The welder sets the gun's height by turning a small pinion, and needs something to turn it by. One turn moves the gun 37.7 mm, and it should be easy to set within a millimetre, in gloves.

The pinion's shaft is 10 mm and stands out 19 mm beyond a wave washer, which presses on the underside of your part. The washer is 18 mm outside. A 3 × 18 mm pin passes through the shaft 12 mm above that underside and carries the torque. Just below the washer are a 19 mm hexagon and a 25 mm boss; fingers shouldn't catch on them.

Lifting the gun with its hoses, against the washer's drag, takes about 0.6 N m. We need 200 a year. It gets warm and dusty there, and must not rust.

Fine setting asks for a round rim that can be rolled between the fingers. At 40 mm diameter the rim moves 126 mm a turn, or 3.3 mm for each millimetre of height, and 0.6 N m takes 30 N.

It is plain round, so it is turned from 6061 bar in one piece. At 200 a year this needs no pattern, and aluminium doesn't rust.

An 18 mm stem, 24 mm long, carries the 11 mm thick rim clear of hexagon and boss. Its end bears on the wave washer out to 17 mm diameter. The stem's own diameter also suits the 18 mm pin, which ends flush on both sides and can't catch a glove.

The bore is reamed 10 mm and 20 mm deep, so the shaft ends 1 mm short of the bottom and the pin alone sets the height. The bore is blind, which leaves the top closed. The corners of the rim are rounded by 2 mm.

The part in CadQuery (millimetres):

```python
"""Handwheel."""

from math import radians, tan
import cadquery as cq

DRILL_POINT = 140
LEAD_IN = 0.4

KNOB_PIN_Z = 12
KNOB_PIN_D = 3
KNOB_BORE_D = 10
KNOB_BORE_L = 20
KNOB_STEM_R = 9

bore_r = KNOB_BORE_D / 2
core_r = bore_r - 0.1
core_l = KNOB_BORE_L + 0.8

# Stem and rim
wheel = (
    cq.Workplane("XZ")
    .moveTo(0, 0)
    .lineTo(KNOB_STEM_R - 0.5, 0)
    .lineTo(KNOB_STEM_R, 0.5)
    .lineTo(KNOB_STEM_R, 21)
    .tangentArcPoint((KNOB_STEM_R + 3, 24), relative=False)
    .lineTo(18, 24)
    .tangentArcPoint((20, 26), relative=False)
    .lineTo(20, 33)
    .tangentArcPoint((18, 35), relative=False)
    .lineTo(0, 35)
    .close()
    .revolve(360, (0, 0), (0, 1))
)

# Reamed bore, with its lead-in and the drilled hole beyond it
bore = (
    cq.Workplane("XZ")
    .polyline([
        (0, -0.01),
        (bore_r + LEAD_IN + 0.01, -0.01),
        (bore_r, LEAD_IN),
        (bore_r, KNOB_BORE_L),
        (core_r, KNOB_BORE_L),
        (core_r, core_l),
        (0, core_l + core_r / tan(radians(DRILL_POINT / 2))),
    ])
    .close()
    .revolve(360, (0, 0), (0, 1))
)

# A reamed hole for a grooved pin, along Y through the stem
cross_pin = (
    cq.Workplane("XZ", origin=(0, 0, KNOB_PIN_Z))
    .circle(KNOB_PIN_D / 2)
    .extrude(KNOB_STEM_R + 1, both=True)
)

result = wheel.cut(bore).cut(cross_pin)
```
